The rear end of a 700 bar cylinder is shut by an aluminium head, which this part must hold to the aluminium barrel. Distances run forward from the head's rear face. The head has an 84 mm neck, then a 96 mm flange from 45 to 56 mm, where the barrel begins. The barrel carries an M100 × 2 outside thread up to 76 mm. Oil on the 75 mm bore, less a 10 mm tube in its middle, pushes the head backwards with 304 kN at every full stroke. Valve recesses in the neck reach forward to 26.5 mm and must stay free. The joint has to be opened for service with a common spanner. Outdoor use, 500 a year.

The load path is short: flange, ledge, wall, thread. A ring nut follows it directly and needs no bolt holes in the head. It is turned from thick-walled 42CrMo4 in the tempered state. Steel on the barrel's aluminium thread is less apt to gall than aluminium would be, and zinc flake protects the nut.

The ledge bears on the flange between 85.2 and 96 mm, which is 1,537 mm² and 198 MPa. Its inner corner is rounded to R2. The wall carries the full load only up to the first engaged thread, where it is about 121 mm across outside: 304,000 / 3,620 = 84 MPa. From there the thread takes the load off step by step, so the outside tapers to 110 mm.

At the rear the nut cones down and ends at 27 mm, clear of the valve recesses. A hole in the rim takes a hook spanner. The common spanner for rims of 120 to 130 mm has an 8 mm pin, which a 6 mm hole would not let in, so the hole is 8.5 mm across and 6 mm deep. This still leaves 2.6 mm of wall under the drill point.

The model, in CadQuery:

```python
"""Cap nut."""

import cadquery as cq

BARREL_D = 100
BARREL_END = -364
HEAD_Z = -420
NECK_D = 84
FLANGE_T = 11
FLANGE_TOP = BARREL_END - HEAD_Z
LEDGE = FLANGE_TOP - FLANGE_T
CAP_FROM, CAP_TO, CAP_D = 27, 78, 123
CAP_OUTSIDE = [(107, CAP_TO), (110, CAP_TO - 1.5), (CAP_D, 52), (CAP_D, 48), (CAP_D - 4, 44), (90, CAP_FROM)]
CAP_NECK = [(BARREL_D, LEDGE + 6.6), (BARREL_D + 0.6, LEDGE + 6), (BARREL_D + 0.6, LEDGE)]
CAP_INSIDE = [(BARREL_D + 1, CAP_TO), (BARREL_D, CAP_TO - 0.5), *CAP_NECK, (NECK_D + 1.2, LEDGE), (NECK_D + 0.2, LEDGE - 0.5), (NECK_D + 0.2, CAP_FROM)]

HOLE_D, HOLE_DEPTH, HOLE_Z = 8.5, 6, 50  # for a hook spanner with an 8 mm pin

nut = (
    cq.Workplane("XZ")
    .polyline([(d / 2, z) for d, z in CAP_OUTSIDE + CAP_INSIDE[::-1]])
    .close()
    .revolve(360, (0, 0), (0, 1))
)

# the inner corner at the ledge
nut = (
    nut.edges("%CIRCLE")
    .filter(lambda e: abs(e.Center().z - LEDGE) < 0.01 and abs(e.radius() - (BARREL_D + 0.6) / 2) < 0.01)
    .fillet(2)
)

# a radial hole with a drill point
spanner_hole = (
    cq.Workplane("YZ", origin=(0, CAP_D / 2, HOLE_Z))
    .polyline([(1, 0), (1, HOLE_D / 2), (-HOLE_DEPTH, HOLE_D / 2), (-HOLE_DEPTH - 0.3 * HOLE_D, 0)])
    .close()
    .revolve(360, (0, 0), (1, 0))
)

result = nut.cut(spanner_hole)
```
